A two-pole breaker sits on a short 35 mm hat rail behind the side panel of a battery module, with its lever reaching out through the panel. This part holds the rail at the right distance from the panel.

Datum: the breaker's middle on the panel's inner face; x across, y up, z inward; in mm.

- Rail: runs along x, its back at z = 53.5, with two M4 threads at x = ±12.5.
- Breaker: 54 wide (x) and 85 high (y), between rail and panel. Cables and bars enter its upper and lower ends, and the terminals take up the last 16 at each end.
- Panel: four M4 weld studs at x = ±40, y = ±14. Their feet are 5.5 across and 1 high, and their flange nuts are 10 across.
- Load: a hand on the lever, about 25 N up or down, 32 outside the panel's inner face (estimates).
- Panel, breaker and bracket come out together through an opening 100 wide.
- Dry, inside a sealed case. 10,000 modules a year, one each.

The rail has to be reached from the panel without blocking the breaker's ends, so I bridge the breaker sideways with a hat-shaped strap. It is folded from 1.5 mm galvanised sheet in a progressive die. In a dry case the zinc is protection enough, and no painting is needed.

The legs stand 58 mm apart inside, 2 mm clear of the breaker on each side. The crown's underside is 53.5 mm above the panel, where the rail's back must lie. The strap is 50 mm high, so 17.5 mm of breaker stays free above and below it, more than the 16 mm of the terminals.

The lever's force runs along the 50 mm width of the legs, where they are stiff. The flat crown is twisted and sees more: 25 x 86 = 2,150 N·mm, half to each leg, gives 3 x 1,075 / (50 x 1.5²) = 29 MPa, which is low for steel.

Each foot is 17 mm wide, making 95 mm overall for the 100 mm opening. The 6.6 mm holes drop over the studs' feet, which are thinner than the sheet, so the nuts clamp the bracket itself.

The part in FreeCAD (millimetres):

```python
"""Breaker bracket."""

import FreeCAD as App
import Part
from FreeCAD import Vector

SHEET = 1.5  # bracket and panel; also the bracket's inside bend radius
CLEAR = {3: 3.4, 4: 4.5, 5: 5.5, 6: 6.6, 8: 9}
BREAKER_SHOULDER = 44
BREAKER_GAP = 2
RAIL_H = 7.5
RAIL_SCREWS = 25
RAIL_FACE = SHEET + BREAKER_GAP + BREAKER_SHOULDER  # behind the panel's outer face
SADDLE_W, SADDLE_H, SADDLE_FOOT, SADDLE_HOLE = 58, 50, 17, 6.6  # the holes clear the weld studs' flanges
SADDLE_STUDS = [(x, y) for x in (-40, 40) for y in (-14, 14)]


def rod(d, z0, z1, places=((0, 0),)):
    """Upright cylinders, as a list."""
    return [Part.makeCylinder(d / 2, z1 - z0, Vector(x, y, z0)) for x, y in places]


def rounded(corners):
    """A face on the XZ plane from its square corners (x, z, radius)."""
    points = [Vector(x, 0, z) for x, z, r in corners]
    edges, ends = [], []
    for k, (x, z, r) in enumerate(corners):
        p = points[k]
        if not r:
            ends.append((p, p))
            continue
        back = (points[k - 1] - p).normalize()
        ahead = (points[(k + 1) % len(points)] - p).normalize()
        start, end = p + back * r, p + ahead * r
        middle = p + (back + ahead) * (r * (1 - 0.5 ** 0.5))
        ends.append((start, end))
        edges.append((k, Part.Arc(start, middle, end).toShape()))
    arcs = dict(edges)
    outline = []
    for k, (start, end) in enumerate(ends):
        if k in arcs:
            outline.append(arcs[k])
        outline.append(Part.LineSegment(end, ends[(k + 1) % len(ends)][0]).toShape())
    return Part.Face(Part.Wire(outline))


def hat(inside, high, brim, t):
    """A hat section on z = 0, by its width and height inside."""
    x, edge = inside / 2, inside / 2 + t + brim
    near = [(-edge, 0, 0), (-x, 0, 2 * t), (-x, high, t), (x, high, t), (x, 0, 2 * t), (edge, 0, 0)]
    far = [
        (edge, t, 0),
        (x + t, t, t),
        (x + t, high + t, 2 * t),
        (-x - t, high + t, 2 * t),
        (-x - t, t, t),
        (-edge, t, 0),
    ]
    return rounded(near + far)


inside = RAIL_FACE + RAIL_H - SHEET
section = hat(SADDLE_W, inside, SADDLE_FOOT, SHEET)
bracket = section.translated(Vector(0, -SADDLE_H / 2, 0)).extrude(Vector(0, SADDLE_H, 0))
bracket = bracket.cut(rod(SADDLE_HOLE, 0, SHEET, SADDLE_STUDS))
bracket = bracket.cut(rod(CLEAR[4], inside, inside + SHEET, [(s * RAIL_SCREWS / 2, 0) for s in (-1, 1)]))

result = bracket
Part.show(result)
```
